- One of two parallel arms forming the inner frame of a scissor lift table.
- Datum: front pivot. The centre pivot is 400 mm behind it and the rear axle 800 mm, all in line.
- Bosses to be held: 25 mm diameter in front, 30 mm at the centre. A 25 mm axle is held at the rear.
- A 50 mm square beam, centred 47 mm behind the datum, butts against the inner face and brings in the ram's torque. A 30 mm cross tube butts there at the rear axle.
- Room: a frame beam lies 20 mm ahead of the front pivot. With the table down, its top is 17.5 mm above the rear axle.
- Load: 11 kN at the front pivot; up to 2.0 kN square to the arm at the rear axle, with the load over one corner.
- 3,000 a year.

Bending sets the shape. With 2.0 kN at the rear axle, the moment grows forward to about 1.45 kNm at the rear edge of the ram beam's weld area, 723 mm away. So the arm deepens from 32 mm at the rear to 50 mm at the centre and 60 mm at the beam.

In 10 mm plate that gives 1,446,000 / 6,000 = 241 MPa at the beam. At the centre hole it is 800,000 / 3,239 = 247 MPa, ignoring the boss. Both assume that the other arm takes no share. S355 covers this and welds well.

The 60 mm depth leaves 5 mm above and below the beam for its weld. The front eye has an 18 mm radius, 2 mm clear of the frame beam. The rear end is an open saddle round the axle. Holes are cut 0.3 mm over their bosses. Everything comes from one laser cut; the arm is painted after welding.

CAD program (FreeCAD, mm):

```python
"""Inner arm. Deepest at the ram beam; its rear end is a saddle for the stub axle.

x runs forward from the centre pivot, so the datum, the front pivot, is at x = 400.
"""

import math

import FreeCAD as App
import Part
from FreeCAD import Vector

WELD_GAP = 0.3
ARM_L = 800
ARM_H = 50
ARM_T = 10
EYE_R = 16
BOSS_D = 30
BUSH_L = 20
HINGE_BOSS, HINGE_EYE_R = (25, BUSH_L), 18
RAM_BEAM = (50, 50, 4)
RAM_BEAM_X = 353
WELD_LAND = 5
STUB_D = 25
SADDLE = 6


def below(r, angle):
    """A sketch point at r under the origin, swung rearward by angle."""
    a = math.radians(angle)
    return -r * math.sin(a), -r * math.cos(a)


def disc(d, x):
    """A round plate of the arm's thickness, centred at x along the arm."""
    return Part.makeCylinder(d / 2, ARM_T, Vector(x, -ARM_T / 2, 0), Vector(0, 1, 0))


end, half = ARM_L / 2, RAM_BEAM[0] / 2 + WELD_LAND
eye_x, eye_z = below(HINGE_EYE_R, -150)
edge = [
    (SADDLE - end, EYE_R),
    (0, ARM_H / 2),
    (RAM_BEAM_X - half, half),
    (RAM_BEAM_X + half, half),
    (end + eye_x, eye_z),
]

outline = [(x, -z) for x, z in edge] + edge[::-1]
points = [Vector(x, -ARM_T / 2, z) for x, z in outline]
profile = Part.Face(Part.makePolygon(points + points[:1]))
arm = profile.extrude(Vector(0, ARM_T, 0)).fuse(disc(2 * HINGE_EYE_R, end))
for x, d in ((-end, STUB_D), (0, BOSS_D), (end, HINGE_BOSS[0])):
    arm = arm.cut(disc(d + WELD_GAP, x))

result = arm.removeSplitter()
Part.show(result)
```
